Spatter must not reach the cables that run inside a welding robot's lower arm. This part shuts the arm's outer side.

Positions as (x, z) in mm, from the shoulder axis, z toward the elbow.
- It lies on one flat milled face of the arm
- M5 threads at (−82, 163), (33, 169), (−88, 385), (28, 385), (−84, 572) and (24, 570)
- Openings to cover: the cable channel, x −77 to 25, from z 160 to 204 and from 566 to 575, and two 18 mm holes at (5.5, 228) and (5.5, 540)
- Leave free: below z 145 and above z 590, where the cable sleeve enters and leaves
- It carries no load but a knock or a hand, and moves with the arm, so weight counts
- Taken off for cable work
- Yearly need: 600

The arm's own wall carries the load, so this is only a lid. A flat sheet cut by laser is enough, and at 600 a year it needs no tool. I take 2 mm of 5052 aluminium: it is light, stiff enough between screws about 200 mm apart, and takes paint.

The outline runs from z 152 to 583. That covers the openings at both ends and stops short of the places where the sleeve passes. The long side at negative x bows out slightly to pass round its middle screw. Corners have 3 mm radii, so that no sharp point meets a hand.

Six plain 5.5 mm holes take the M5 screws. Their slack of 0.5 mm absorbs the tolerance of the threads. There are no bends and no threads in the sheet. A bead of liquid gasket seals it to the milled face.

CAD program (FreeCAD, mm):

```python
"""Channel cover."""

import FreeCAD as App
import Part
from FreeCAD import Vector

M5_CLEAR = 5.5

ARM_COVER_Y = -228
# Corners (x, z) or (x, z, radius)
CHANNEL_COVER = [(-90, 152, 3), (43, 158, 3), (38, 385), (33, 581, 3), (-93, 583, 3), (-97, 385)]
CHANNEL_SCREWS = [(-82, 163), (33, 169), (-88, 385), (28, 385), (-84, 572), (24, 570)]
SHEET = 2

points = [Vector(p[0], ARM_COVER_Y - SHEET, p[1]) for p in CHANNEL_COVER]
cover = Part.Face(Part.makePolygon(points + points[:1])).extrude(Vector(0, SHEET, 0))

for x, z, *radius in CHANNEL_COVER:
    if radius:
        middle = Vector(x, ARM_COVER_Y - SHEET / 2, z)
        corner = [e for e in cover.Edges if e.CenterOfMass.distanceToPoint(middle) < 1e-3]
        cover = cover.makeFillet(radius[0], corner)

holes = [
    Part.makeCylinder(M5_CLEAR / 2, SHEET + 2, Vector(x, ARM_COVER_Y - SHEET - 1, z), Vector(0, 1, 0))
    for x, z in CHANNEL_SCREWS
]
cover = cover.cut(holes)

result = cover
Part.show(result)
```
